- Turns a robot's deck through a toothed ring: 120 teeth, module 3, 20° pressure angle. The ring's teeth stand 5 to 27 above a mounting plate.
- The deck's drive must give 120 Nm steadily and at least 15 rpm, about twice what a full load takes.
- The gearmotor gives 22 Nm steadily, 65 Nm at peak, and 150 rpm. Its place on the plate can follow from this piece.
- Its shaft is 20 across, with a 6 × 6 × 20 key that stands 2.5 proud. The shoulder is 3 above the plate and the journal 24.8 long.
- A 30 mm washer and an M6 screw clamp the piece on the shaft's end.
- Starts and stops both ways; greased, under a cover. 300 a year.

The ratio comes first. For 120 Nm from 22 the pinion may have 22 teeth at most, and below about 17 a hob undercuts them. Twenty give 6:1: 132 Nm at up to 25 rpm, with the motor 210 from the ring's axis.

At peak, 65 Nm on a 30 mm pitch radius is 2.2 kN on the teeth. Over the ring's 22 mm face that makes 2,170/(22 × 3 × 0.32) = 103 MPa, which C45 carries unhardened. The blank is turned, the keyway broached and the teeth hobbed. They are cut 0.15 thin for backlash.

The pinion is 25 long. It covers the ring's teeth with 2 to spare below and 1 above. It is also 0.2 longer than the journal, so the washer clamps it. Both ends of the bore have a 0.5 lead-in.

The part in FreeCAD (millimetres):

```python
"""Turntable pinion. Its lower end, on the shaft's shoulder, is z = 0: 3 above the plate."""

import math
import FreeCAD as App
import Part
from FreeCAD import Vector

LEAD_IN = 0.5
SHAFT_D = 20
KEY_B = 6
KEYWAY = 12.8
MODULE = 3
BACKLASH = 0.15
PINION_TEETH = 20
GEAR_L = 25


def polar(r, angle, z=0):
    return Vector(r * math.cos(math.radians(angle)), r * math.sin(math.radians(angle)), z)


def gear_outline(teeth):
    """Involute teeth of 20 degrees, one of them centred on +x."""
    pitch = MODULE * teeth / 2
    base, tip, root = pitch * math.cos(math.radians(20)), pitch + MODULE, pitch - 1.25 * MODULE
    involute = lambda r: math.tan(math.acos(base / max(r, base))) - math.acos(base / max(r, base))
    half = lambda r: math.degrees((math.pi * MODULE / 2 - BACKLASH) / 2 / pitch + involute(pitch) - involute(r))
    low, edges = max(base, root), []
    for k in range(teeth):
        at = lambda r, side, step=0: polar(r, 360 * (k + step) / teeth + side * half(r))
        if low > root:
            edges.append(Part.LineSegment(at(root, -1), at(low, -1)).toShape())
        edges.append(Part.Arc(at(low, -1), at((low + tip) / 2, -1), at(tip, -1)).toShape())
        edges.append(Part.LineSegment(at(tip, -1), at(tip, 1)).toShape())
        edges.append(Part.Arc(at(tip, 1), at((low + tip) / 2, 1), at(low, 1)).toShape())
        if low > root:
            edges.append(Part.LineSegment(at(low, 1), at(root, 1)).toShape())
        edges.append(Part.LineSegment(at(root, 1), at(root, -1, 1)).toShape())
    return Part.Face(Part.Wire(edges))


def rims(part):
    """The mouths of the bore, the only full circles on the gear."""
    return [e for e in part.Edges if isinstance(e.Curve, Part.Circle) and e.isClosed()]


def keyed_bore(gear):
    gear = gear.cut(Part.makeCylinder(SHAFT_D / 2, GEAR_L + 2, Vector(0, 0, -1)))
    gear = gear.makeChamfer(LEAD_IN, rims(gear))
    return gear.cut(Part.makeBox(KEYWAY, KEY_B, GEAR_L + 2, Vector(0, -KEY_B / 2, -1)))


gear = gear_outline(PINION_TEETH).extrude(Vector(0, 0, GEAR_L))
gear = keyed_bore(gear)

result = gear
Part.show(result)
```
